The fork crowns a stopper's piston rod and carries its brake lever. Datum: rod axis at the fork's underside; pallets arrive from the front.

- **Rod:** 27.17 mm pilot, 2.5 mm high, then M27 x 1 to 9.5 mm; 32 mm shoulder, clamped with 35 kN.
- **Lever:** 20 mm wide on an 8 mm pin, 14 in front, 33.5 up. It swings back 25° and folds forward 78°.
- **Lever spring:** its 1 mm wire leg rests on the front edge of the fork's slot, 21.7 in front, 22.5 up; the folded lever stops there too.
- **Damping wheel:** 25.5 mm diameter, from 9.5 to 18 up, turned by fingers from the sides, locked by an M8 screw from the front at 15.5.
- **Damper:** 20 mm diameter, on the rod axis; it goes in and out from above, with the lever and the keeper plate off.
- **Keeper plate:** 20 mm wide, seat 21 up, two M4 screws 17.5 behind, 8 apart.
- **Guide rod:** 8 mm, 26 behind; it stops turning.
- **Sensor:** M8 x 1, on either side, 29.5 up, above the axis.
- **Optional latch:** M4 on both sides, 15.8 behind, 6.7 up.

The pin pulls up with 6.9 kN and back with 3 kN. 3,000 a year.

Walls, windows and lugs point in every direction here, and the load is high. An investment casting in 42CrMo4, tempered to 650 MPa and nickelled, gives that shape. Only threads, bores, seats and the guide rod's notch are machined.

Two cheeks, 35 mm over the outside and 20.6 mm apart, hold the lever. Each is 7.2 mm thick, so half of the 7.5 kN resultant presses the pin's hole with 3,750 / (7.2 × 8) = 65 MPa.

Fingers must reach the wheel, so both sides have windows. That leaves the front wall to carry most of the pin's pull. It leans 10° to run up under the pivot, and a haunch of 4.5 mm radius leads the cheeks into it at the window's corner. Stress there is still to be tested.

A round back wall closes the rear and carries the keeper's seat and the latch lugs. From it a tail reaches back with an 8.1 mm notch, which touches the guide rod only with its flanks. A threaded hole through the rear takes a set screw against the rod's thread.

The part in CadQuery (millimetres):

```python
"""Fork."""

import math
import cadquery as cq

SIDES = (-1, 1)


def sin(angle):
    return math.sin(math.radians(angle))


def cos(angle):
    return math.cos(math.radians(angle))


def tan(angle):
    return math.tan(math.radians(angle))


EDGE = 0.5  # usual chamfer
M4 = (4, 0.7)
M8 = (8, 1.25)
SENSOR_THREAD = (8, 1)  # for an M8 x 1 inductive sensor, IEC 60947-5-2
HEAD_THREAD = (27, 1)
GUIDE_R = 26
FORK_W, FORK_GAP, CAST_R = 35, 20.6, 0.8
PIVOT_Y, PIVOT_H, PIVOT_D, CHEEK_R, FRONT_LEAN = -14, 33.5, 8, 9.5, 10
SENSOR_H, SENSOR_R = 29.5, 6.5
BASE_R, BASE_H, COLLAR_R, COLLAR_H = 19.3, 5, 16.6, 9.5
CHAMBER_R, WINDOW_BACK, WINDOW_TOP, BROW, BROW_L = 14.5, 10, 24.2, 1.5, 9
FLOOR_H, FLOOR_SLOPE = 22.5, 15
HAUNCH_R, LEDGE_Y, LEDGE_R = 4.5, -13, 2  # inside the windows a haunch leads the pivot's pull into the front wall; under the lever it is cut back to a ledge
SEAT_H = 21  # of the keeper
BACK_R, BACK_Y, BACK_H, BACK_ANGLE = 18.2, 21.3, 28, 40  # the back wall is round
LUG_Y, LUG_LOW, LUG_HIGH, LATCH_Y, LATCH_H, LATCH_DEPTH, LATCH_DRILL = 19.3, 1.5, 10.8, 15.8, 6.7, 5, 6.5  # pivots of the optional latch
TAIL_W, TAIL_Y, TAIL_H = 16.4, 32.3, 9
NOTCH_W, NOTCH_Y = 8.1, GUIDE_R - 0.5  # only its flanks touch the guide rod
LOCK_H = 15.5
LOCK_BOSS_D = 12
LOCK_FACE = -21.6
HEAD_PILOT_D = 27.2
HEAD_SOCKET_H = 3
GRUB_H = 5.5
GUIDE_D = 8
SILL = (-CHEEK_R / cos(FRONT_LEAN) + (PIVOT_H - FLOOR_H) * tan(FRONT_LEAN), FLOOR_H - PIVOT_H)  # the slot's front edge, from the pivot
KEEPER_SCREW = (4, 17.5)
KEEPER_THREAD_H = 7.3
KEEPER_DRILL = 8.5


def half_section(*points):
    """The (radius, z) outline of a turned piece."""
    return cq.Workplane("XZ").polyline(points).close()


def drilled(*steps, mouth=EDGE, point=140):
    """A hole from z = 0 downward: (diameter, depth) steps, a chamfered mouth and the drill's point."""
    (d, depth), points = steps[0], [(0, 0)]
    points += [(d / 2 + mouth, 0), (d / 2, -mouth), (d / 2, -depth)] if mouth else [(d / 2, 0), (d / 2, -depth)]
    for d, deeper in steps[1:]:
        points += [(d / 2, -depth), (d / 2, -deeper)] if points[-1] != (d / 2, -depth) else [(d / 2, -deeper)]
        depth = deeper
    outline = half_section(*points, (0, -depth - d / 2 / tan(point / 2)))
    return outline.revolve(360, (0, 0, 0), (0, 1, 0)).val()


def tapped(thread, depth, drill, mouth=0.3):
    return drilled((thread[0], depth), (round(thread[0] - thread[1], 1), drill), mouth=mouth)


def rims(part, radius, z):
    """The round edges of a turned piece at that radius and height."""
    return part.edges("%CIRCLE").filter(lambda e: abs(e.radius() - radius) < 0.01 and abs(e.Center().z - z) < 0.01)


def facing(at, way):
    """The place of something whose z axis points that way."""
    return cq.Location(cq.Plane(at, normal=way))


def back_wall(y_from, z_from):
    """The fork's back wall, which the keeper follows."""
    x, y = BACK_R * cos(BACK_ANGLE), BACK_R * sin(BACK_ANGLE)
    flat = x - (BACK_Y - y) * tan(BACK_ANGLE)
    height = BACK_H - z_from
    return (
        cq.Workplane("XY")
        .circle(BACK_R)
        .extrude(height)
        .union(cq.Workplane("XY").polyline([(x, y), (flat, BACK_Y), (-flat, BACK_Y), (-x, y)]).close().extrude(height))
        .intersect(
            cq.Workplane("XY", origin=(0, y_from, 0))
            .box(FORK_W - 2 * CAST_R, FORK_W, height, centered=(True, False, False))
        )
        .edges("|Z and >Y")
        .fillet(3)
        .translate((0, 0, z_from))
    )


def fork_slot():
    """The room between the cheeks, down to the collar."""
    floor = [(y, FLOOR_H + (y - PIVOT_Y - SILL[0]) * tan(FLOOR_SLOPE)) for y in (-TAIL_Y, PIVOT_Y)]
    room = (
        cq.Workplane("YZ", origin=(-FORK_GAP / 2, 0, 0))
        .polyline([*floor, (0, floor[1][1]), (0, 2 * PIVOT_H), (-TAIL_Y, 2 * PIVOT_H)])
        .close()
        .extrude(FORK_GAP)
        .faces("|X")
        .edges()
        .filter(lambda e: e.Center().z < PIVOT_H)
        .fillet(CAST_R)  # the cheeks' roots
    )
    seat = (
        cq.Workplane("XY", origin=(0, 0, SEAT_H))
        .box(FORK_GAP, TAIL_Y, 2 * PIVOT_H - SEAT_H, centered=(True, False, False))
    )
    chamber_y = math.sqrt(CHAMBER_R**2 - (FORK_GAP / 2) ** 2)
    chamber = (
        cq.Workplane("XY", origin=(0, 0, COLLAR_H))
        .moveTo(-FORK_GAP / 2, LEDGE_Y)
        .lineTo(FORK_GAP / 2, LEDGE_Y)
        .lineTo(FORK_GAP / 2, chamber_y)
        .threePointArc((0, CHAMBER_R), (-FORK_GAP / 2, chamber_y))
        .close()
        .extrude(PIVOT_H)
        .edges("|Z and <Y")
        .fillet(LEDGE_R)
    )
    return room.union(seat).union(chamber)


def fork_casting():
    """The fork as the wax die forms it."""
    nose = (PIVOT_Y - CHEEK_R * cos(FRONT_LEAN), PIVOT_H - CHEEK_R * sin(FRONT_LEAN))
    foot = (nose[0] + nose[1] * tan(FRONT_LEAN), 0)
    boss_top = SENSOR_H + SENSOR_R
    boss_y = math.sqrt(SENSOR_R**2 - (SENSOR_H - WINDOW_TOP) ** 2)
    cheek_y = PIVOT_Y + math.sqrt(CHEEK_R**2 - (boss_top - PIVOT_H) ** 2)
    fork = (  # front wall, cheeks and sensor bosses
        cq.Workplane("YZ", origin=(-FORK_W / 2, 0, 0))
        .moveTo(*foot)
        .lineTo(WINDOW_BACK, 0)
        .lineTo(WINDOW_BACK, BASE_H)
        .lineTo(-CHAMBER_R, BASE_H)
        .lineTo(-CHAMBER_R, WINDOW_TOP)
        .lineTo(boss_y, WINDOW_TOP)
        .threePointArc((SENSOR_R, SENSOR_H), (0, boss_top))
        .lineTo(cheek_y, boss_top)
        .threePointArc((PIVOT_Y, PIVOT_H + CHEEK_R), nose)
        .close()
        .extrude(FORK_W)
        .edges("|X")
        .filter(lambda e: abs(e.Center().y + CHAMBER_R) < 0.01)
        .fillet(CAST_R)
        .edges(cq.selectors.NearestToPointSelector((0, PIVOT_Y + CHEEK_R, boss_top)))
        .fillet(2)
        .faces("|X")
        .edges()
        .filter(lambda e: e.Center().z > WINDOW_TOP + 0.1 or e.Center().y < foot[0])
        .fillet(CAST_R)
    )

    brow = (  # brow over each window
        cq.Workplane("XZ", origin=(0, CAST_R - CHAMBER_R, 0))
        .polyline([(FORK_W / 2 - BROW, WINDOW_TOP), (FORK_W / 2, WINDOW_TOP), (FORK_W / 2, WINDOW_TOP + BROW)])
        .close()
        .extrude(-BROW_L)
    )
    fork = fork.cut(brow).cut(brow.mirror("YZ"))

    haunch_y, haunch_z = HAUNCH_R - CHAMBER_R, WINDOW_TOP - HAUNCH_R
    haunch = (
        cq.Workplane("YZ", origin=(BROW - FORK_W / 2, 0, 0))
        .moveTo(-CHAMBER_R, haunch_z)
        .lineTo(-CHAMBER_R, WINDOW_TOP)
        .lineTo(haunch_y, WINDOW_TOP)
        .threePointArc((haunch_y - HAUNCH_R * cos(45), haunch_z + HAUNCH_R * sin(45)), (-CHAMBER_R, haunch_z))
        .close()
        .extrude(FORK_W - 2 * BROW)
    )
    fork = fork.union(haunch).union(back_wall(WINDOW_BACK, 0)).union(back_wall(SENSOR_R / 2, WINDOW_TOP))

    base = (  # the base swells round the rod
        cq.Workplane("XY")
        .circle(BASE_R)
        .extrude(BASE_H)
        .intersect(
            cq.Workplane("XY", origin=(0, -CHAMBER_R, 0))
            .box(2 * FORK_W, FORK_W + CHAMBER_R, BASE_H, centered=(True, False, False))
        )
    )
    fork = rims(fork.union(base), BASE_R, BASE_H).fillet(CAST_R)

    flange_r = COLLAR_R + CAST_R + 0.1
    collar = half_section(
        (0, 1), (flange_r, 1), (flange_r, BASE_H), (COLLAR_R, BASE_H), (COLLAR_R, COLLAR_H), (0, COLLAR_H)
    ).revolve(360, (0, 0, 0), (0, 1, 0))
    fork = fork.union(rims(collar, COLLAR_R, BASE_H).fillet(CAST_R))

    lug = (
        cq.Workplane("YZ", origin=(-FORK_W / 2, 0, 0))
        .polyline([
            (WINDOW_BACK, LUG_LOW),
            (LATCH_Y + 0.5, LUG_LOW),
            (LUG_Y, LATCH_H - 1.5),
            (LUG_Y, LUG_HIGH),
            (WINDOW_BACK, LUG_HIGH),
        ])
        .close()
        .extrude(FORK_W)
        .edges("|X")
        .filter(lambda e: e.Center().y > LATCH_Y)
        .fillet(CAST_R)
    )
    tail = (
        cq.Workplane("XY")
        .box(TAIL_W, TAIL_Y, TAIL_H, centered=(True, False, False))
        .edges("|Z and >Y")
        .fillet(CAST_R)
        .cut(
            cq.Workplane("XY", origin=(0, NOTCH_Y + GUIDE_D, 0))
            .slot2D(2 * GUIDE_D + NOTCH_W, NOTCH_W, 90)
            .extrude(TAIL_H)
        )
    )
    lock_boss = (
        cq.Workplane("XZ", origin=(0, LOCK_FACE, LOCK_H))
        .circle(LOCK_BOSS_D / 2)
        .extrude(LOCK_FACE + COLLAR_R)
    )
    return fork.union(lug).union(tail).union(lock_boss).cut(fork_slot())


fork = fork_casting()
head = drilled((HEAD_PILOT_D, HEAD_SOCKET_H), (HEAD_THREAD[0], COLLAR_H), mouth=0.3, point=180)
fork = fork.cut(head.moved(facing((0, 0, 0), (0, 0, -1))))
fork = fork.cut(
    cq.Workplane("YZ", origin=(-FORK_W, 0, 0))
    .moveTo(PIVOT_Y, PIVOT_H)
    .circle(PIVOT_D / 2)
    .moveTo(0, SENSOR_H)
    .circle(SENSOR_THREAD[0] / 2)
    .extrude(2 * FORK_W)
)
for side in SIDES:
    pivot = drilled((PIVOT_D, 1), mouth=0.3, point=180)
    fork = fork.cut(pivot.moved(facing((side * FORK_W / 2, PIVOT_Y, PIVOT_H), (side, 0, 0))))
    latch = tapped(M4, LATCH_DEPTH, LATCH_DRILL, 0)
    fork = fork.cut(latch.moved(facing((side * FORK_W / 2, LATCH_Y, LATCH_H), (side, 0, 0))))
    keeper = tapped(M4, KEEPER_THREAD_H, KEEPER_DRILL)
    fork = fork.cut(keeper.moved(cq.Location((side * KEEPER_SCREW[0], KEEPER_SCREW[1], SEAT_H))))
fork = fork.cut(
    cq.Workplane("XZ", origin=(0, LOCK_FACE, LOCK_H))
    .circle(M8[0] / 2)
    .extrude(LOCK_FACE + CHAMBER_R - 1)
)
fork = fork.cut(  # set screw against the rod
    cq.Workplane("XZ", origin=(0, GUIDE_R - GUIDE_D / 4, GRUB_H))
    .circle(M4[0] / 2)
    .extrude(GUIDE_R / 2)
)

result = fork
```
